- Needed: 90,000 a year, three in each toy robot's gripper.
- Job: lower half of a swinging link. It provides both pivots, on which the link turns in a fixed plate and a finger turns on the link.
- Datum: the inner pivot's axis, at the fixed plate's underside; z up, mm.
- Fixed plate and finger: both from z 0 to 3.1, each with a 4.75 mm hole; the holes are 22.7 apart.
- Upper half: underside at z 3.35. Its inner end has a 4.64 mm socket, 1 deep; its outer end is flat. A 2.3 × 7 screw comes down through each end, with 5.7 and 5.5 mm of thread to hold.
- End stop: a 3.2 mm pin under the plate, 9.8 from the inner pivot, 26.7° beyond the link's fully open position. It can take 31 N.
- A case lies under the inner pivot at z −3.35.
- Pull along the bar: up to 20 N.

The pivots must turn freely but not wobble, so the posts are moulded with the bar and double as spacers. They are 4.6 mm across in 4.75 mm holes. The bar's top lies at z −0.25, and the outer post is 3.6 mm long. That leaves 0.25 mm above and below the finger, however hard the screw is tightened. The inner post is 1 mm longer and enters the upper half's socket, which centres the inner ends. The outer ends are lined up by their screw, within 0.1 mm in its 2.5 mm hole.

The stop fixes the width. The pin's centre is 9.8 × sin 26.7° = 4.4 mm from the bar's centre line at full opening. Less the pin's radius of 1.6 mm, that gives a half width of 2.8 mm, so the bar is 5.6 mm wide.

Its thickness is 2.6 mm, which leaves 0.5 mm above the case while the link floats midway. But the link drops by 0.25 mm until its upper half rests on the plate, which leaves 0.25 mm with the link at rest. A 2.8 mm bar would leave only 0.05 mm there, which can be lost to moulding tolerances. The inner pilot is 6.3 mm deep for 5.7 mm of thread. The outer one is 9.6 mm deep and runs on into a boss below the bar, which the screw does not need. The part is injection moulded in ABS.

The model, in build123d:

```python
"""Post bar. The inner pivot's axis is at x = y = 0; the fixed plate's underside, z 0 in the brief, is at z 11.05 here."""

from functools import cache
from math import atan2, cos, degrees, radians, sin, tan
from build123d import *

DRAFT, LEAST_DRAFT = 0.7, 0.55
PILOT = {3: 2.4, 2.6: 2.1, 2.3: 1.85}
LEAD_IN = 0.3
LINK = 22.7
LOWER_BAR = (8.2, 10.8)
UPPER_BAR = (14.4, 17.2)
BAR_WIDTH = 5.6
BAR_END_D = 7
EYE_D = 7.4
PIVOT_D = 4.6
PIVOT_SOCKET = 1


def polar(r, angle, about=(0, 0)):
    return about[0] + r * cos(radians(angle)), about[1] + r * sin(radians(angle))


def bearing(a, b):
    return degrees(atan2(b[1] - a[1], b[0] - a[0]))


def box(x0, x1, y0, y1, r=0):
    return [(x0, y0, r), (x1, y0, r), (x1, y1, r), (x0, y1, r)]


def strip(a, b, width, round_ends=False):
    """The corners of a bar from a to b."""
    way, r = bearing(a, b), width / 2
    reach = r * round_ends
    return [(*polar(r, way + turn, polar(out, way, end)), reach) for end, out, turn in ((a, -reach, 90), (a, -reach, -90), (b, reach, -90), (b, reach, 90))]


def outline(corners, inset=0.0, z=0.0):
    """A flat sketch through corners (x, y) or (x, y, radius), moved in by inset."""
    points = [Vector(c[0], c[1], z) for c in corners]
    hand = 1 if sum(a.cross(b).Z for a, b in zip(points, points[1:] + points[:1])) > 0 else -1
    turns = []
    for k, c in enumerate(corners):
        come, go = (points[k] - points[k - 1]).normalized(), (points[(k + 1) % len(points)] - points[k]).normalized()
        turn = atan2(come.cross(go).Z, come.dot(go)) * hand
        inward = Vector(-(come + go).Y, (come + go).X).normalized() * hand
        corner = points[k] + inward * (inset / cos(turn / 2))
        r = max(c[2] - inset * (1 if turn > 0 else -1), 0.05) if len(c) > 2 and c[2] else 0
        leg, bulge = r * tan(abs(turn) / 2), r * (1 / cos(turn / 2) - 1) * (1 if turn > 0 else -1)
        turns.append((corner - come * leg, corner + inward * bulge, corner + go * leg, r))
    edges = []
    for (start, middle, end, r), following in zip(turns, turns[1:] + turns[:1]):
        if r:
            edges.append(Edge.make_three_point_arc(start, middle, end))
        if (following[0] - end).length > 1e-6:
            edges.append(Edge.make_line(end, following[0]))
    return Face(Wire(edges))


def lofted(sketches, ruled=True):
    return Solid.make_loft([s.outer_wire() for s in sketches], ruled)


def prism(corners, z0, z1, draft=DRAFT, inset=0.0, on=Plane.XY):
    """An outline drawn from z0 to z1, narrowing toward z1 by the draft."""
    start = outline(corners, inset, z0)
    if not draft:
        return on * Solid.extrude(start, (0, 0, z1 - z0))
    return on * lofted([start, outline(corners, inset + abs(z1 - z0) * tan(radians(draft)), z1)])


def pin(at, d, z0, z1, draft=DRAFT, end_d=None, on=Plane.XY):
    """A round boss or hole from z0 to z1, narrowing toward z1 by the draft or to end_d."""
    length, base = abs(z1 - z0), Plane((at[0], at[1], z0), x_dir=(1, 0, 0), z_dir=(0, 0, z1 - z0))
    end_d = d - 2 * length * tan(radians(draft)) if end_d is None else end_d
    return on * (Solid.make_cylinder(d / 2, length, base) if end_d == d else Solid.make_cone(d / 2, end_d / 2, length, base))


def peg(at, d, z0, z1):
    """A dowel from z0, with a lead-in at its end z1."""
    way = 1 if z1 > z0 else -1
    return Pos(*at) * turned([(0, z0), (d / 2, z0), (d / 2, z1 - way * LEAD_IN), (d / 2 - LEAD_IN, z1), (0, z1)])


def turned(profile, angle=360):
    """A profile of (r, z) or (r, z, radius) revolved about z."""
    return Solid.revolve(Plane.XZ * outline(profile), angle, Axis.Z)


def grow(*features):
    add(list(features))


def cut(*features):
    add(list(features), mode=Mode.SUBTRACT)


O = (0, 0)
TIP = (LINK, 0)
BOSS_LENGTH = 5.5


def bar(z0, z1, start=3.8):
    """A link from face z0 to its outer face z1, which has a sunk panel."""
    grow(prism(strip(O, TIP, BAR_WIDTH), z0, z1, 0), pin(O, BAR_END_D, z0, z1, 0), pin(TIP, EYE_D, z0, z1, 0))
    cut(prism(box(start, LINK - 4.6, -1.5, 1.5, 0.6), z1, z1 + (0.5 if z0 > z1 else -0.5), 0))


def pivot_post(at, z0, z1, depth):
    """A pivot from a bar's face z0 to the other bar at z1, with the pilot for the screw that joins them."""
    way = 1 if z1 > z0 else -1
    grow(peg(at, PIVOT_D, z0, z1))
    cut(pin(at, PILOT[2.3] + 0.05, z1, z1 - way * depth, LEAST_DRAFT))


@cache
def make_post_bar():
    with BuildPart() as part:
        bar(*LOWER_BAR[::-1])
        grow(pin(TIP, 5.4, LOWER_BAR[0], LOWER_BAR[0] - BOSS_LENGTH + 0.8, 1.5))
        pivot_post(O, LOWER_BAR[1], UPPER_BAR[0] + PIVOT_SOCKET, 6.3)
        pivot_post(TIP, LOWER_BAR[1], UPPER_BAR[0], 9.6)
    return part.part


result = make_post_bar()
```
